This piece is the right wing of an indoor robot's welded chassis. With x rearward, y right and z up in mm from the floor under the robot's middle, it meets: bay wall, y 97; castors on z 157 under 30 mm square posts, M12 at (-303, 203) and (308, 203); drive, M6 at x -148/-112, y 130/182, and M8 at (110, 156); side skirt on y 227, M5 at x -270/0/270, z 202; end plates on x ±379, M5 at y 118/146, z 173; corner guard, 4.2 mm screws at (-355, 203), (-402, 229), (-384, 247), to be backed against knocks; units on top, M4 at x -47/73/144/264, y 160, and x -276/-176, y 112/208; and a 102 mm wide scanner to clear round (390, 235). A castor pushes up with about 630 N and the drive's spring with 260 N; 1,000 a year.

Nearly every neighbour is screwed to one level or to an upright face beside it, so a single folded sheet can serve them all. I laser cut it from 3 mm mild steel, which welds to the bay, and powder coat it with the frame.

The outer edge turns up to z 211 over 572 mm to hold the skirt's nuts. Each end turns up 29 mm for its end plate. Clinch nuts let those screws go in from outside.

The castors push almost straight into the posts, so I check the thickness at the spring. Its 260 N between bay and upstand gives a moment of 8.4 N m. Take a 100 mm strip, less the 9 mm hole: 8,400/(91 x 3²/6) = 62 MPa, which mild steel carries easily.

The rear corner is cut off at 45 degrees for the scanner. At the front a round tongue of 46 mm radius runs out under the corner guard and takes the knocks.

The part in build123d (millimetres):

```python
"""Right deck."""

from build123d import *

SWIVEL_X = (-303, 308)
SEAT_Z = 157
POST_X, POST_Y = 305.5, 203
SIDE_Y = 269
END_X = 424
CORNER_R = 50
SKIRT_DEPTH = 42
UPSTAND_Z = 211
SKIRT_SCREW_Z = 202
SIDE_SCREWS = (-270, 0, 270)
GUARD_BOSSES = ((355, -203), (402, -229), (384, -247))
SKIRT_Y, SKIRT_X = SIDE_Y - SKIRT_DEPTH, END_X - SKIRT_DEPTH
TUBE = 30
PLATE = 3
CLINCH = {3: 4.2, 4: 5.4, 5: 6.4, 6: 8.7}  # holes for self-clinching nuts
BAY_Y = 97
BAY_X = SKIRT_X - PLATE
WING_Z = SEAT_Z + PLATE
BULKHEAD_SCREWS = (-146, -118, 118, 146)
BULKHEAD_SCREW_Z = 173
GEAR_Y = 156
HANGER_X = -130
HANGER_SCREWS = (36, 52)
SPRING_X = 110
RAIL_Y = 160
RAIL_SCREWS = (-60, 60)
RAILS = [(-205, -RAIL_Y), (204, -RAIL_Y), (13, RAIL_Y), (204, RAIL_Y)]
ROUTER = (88, 112, 28)
ROUTER_X = -226
X, Y, Z = Vector(1, 0, 0), Vector(0, 1, 0), Vector(0, 0, 1)
CUT = Mode.SUBTRACT
FREE = {3: 3.4, 4: 4.5, 5: 5.5, 6: 6.6, 8: 9, 10: 11, 12: 13.5}  # clearance holes, ISO 273


def pins(d, starts, way, length, mode=Mode.ADD):
    """Cylinders that run one way from their starts."""
    add([Solid.make_cylinder(d / 2, length, Plane(start, z_dir=way)) for start in starts], mode=mode)


def holes(d, starts, way, depth):
    pins(d, starts, way, depth, CUT)


def span(size, middle=0):
    return (middle - size / 2, middle + size / 2)


def grid(xs, ys, zs):
    listed = lambda v: v if isinstance(v, (tuple, list, range)) else (v,)
    return [(x, y, z) for x in listed(xs) for y in listed(ys) for z in listed(zs)]


def outline(corners, plane=Plane.XY):
    """A sketch through corners (u, v) or (u, v, radius)."""
    area = sum(a[0] * b[1] - b[0] * a[1] for a, b in zip(corners, [*corners[1:], corners[0]]))
    corners = corners if area > 0 else corners[::-1]
    with BuildSketch(plane) as sketch:
        Polygon(*[c[:2] for c in corners], align=None)
        for u, v, r in [c for c in corners if len(c) > 2 and c[2]]:
            fillet(sketch.vertices().sort_by_distance((u, v, 0))[0], r)
    return sketch.sketch


def prism(corners, along, limits, mode=Mode.ADD):
    """An outline extruded between limits; its corners are (y, z) along X, (x, z) along Y and (x, y) along Z."""
    low, high = sorted(limits)
    plane = Plane.YZ.offset(low) if along == X else Plane.XZ.offset(-low) if along == Y else Plane.XY.offset(low)
    extrude(outline(corners, plane), high - low, dir=along, mode=mode)


def folded(line, t, along, limits, r=None):
    """Folded sheet: one face follows the line, the metal lies to its left, and each bend has the inner radius r."""
    r, points = r or t, [Vector(p) for p in line]
    ways = [(b - a).normalized() for a, b in zip(points, points[1:])]
    near, far = [], []
    for p, before, after in zip(points, [ways[0], *ways], [*ways, ways[-1]]):
        turn, q = before.cross(after).Z, p + Z.cross(before + after) * (t / (1 + before.dot(after)))
        radii = (0, 0) if abs(turn) < 1e-6 else (r + t, r) if turn > 0 else (r, r + t)
        near.append((p.X, p.Y, radii[0]))
        far.append((q.X, q.Y, radii[1]))
    prism(near + far[::-1], along, limits)


def ears(size, x=0, y=0, z=0):
    """The screw holes of a flanged unit."""
    return grid(span(size[0] + 12, x), span(size[1] - 16, y), z)


def side_deck(side):
    """The right deck as it lies; the left one is the same blank with other holes, turned half round."""
    x, y = BAY_X - 8, SKIRT_Y - 8
    folded([(BAY_Y, SEAT_Z), (SKIRT_Y, SEAT_Z), (SKIRT_Y, UPSTAND_Z)], PLATE, X, span(2 * POST_X - TUBE - 9))
    folded([(-BAY_X, 186), (-BAY_X, SEAT_Z), (BAY_X, SEAT_Z), (BAY_X, 186)], PLATE, Y, (BAY_Y, 160))
    prism([(-x, BAY_Y), (x, BAY_Y), (x, 175, 5), (327, y, 5), (-357, y, 5), (-x, 205, 5)], Z, (SEAT_Z, WING_Z))
    pins(2 * (CORNER_R - 4), grid(CORNER_R - END_X, SIDE_Y - CORNER_R, SEAT_Z), Z, PLATE)  # this tongue takes the knocks on the corner guard
    holes(CLINCH[5], grid(SIDE_SCREWS, SKIRT_Y, SKIRT_SCREW_Z), -Y, PLATE)
    holes(CLINCH[5], grid(-BAY_X, BULKHEAD_SCREWS[2:], BULKHEAD_SCREW_Z), X, 2 * BAY_X)
    holes(4.8, [(-x, -y, SEAT_Z) for x, y in GUARD_BOSSES], Z, PLATE)
    holes(12.5, grid([side * x for x in SWIVEL_X], POST_Y, SEAT_Z), Z, PLATE)
    holes(FREE[6], grid(span(HANGER_SCREWS[0], side * HANGER_X), span(HANGER_SCREWS[1], GEAR_Y), SEAT_Z), Z, PLATE)
    holes(FREE[8], grid(side * SPRING_X, GEAR_Y, SEAT_Z), Z, PLATE)
    holes(CLINCH[4], [(side * (x + dx), RAIL_Y, SEAT_Z) for x, y in RAILS if y * side > 0 for dx in RAIL_SCREWS], Z, PLATE)


with BuildPart() as deck:
    side_deck(1)
    holes(CLINCH[4], ears(ROUTER, ROUTER_X, RAIL_Y, SEAT_Z), Z, PLATE)

result = deck.part
```
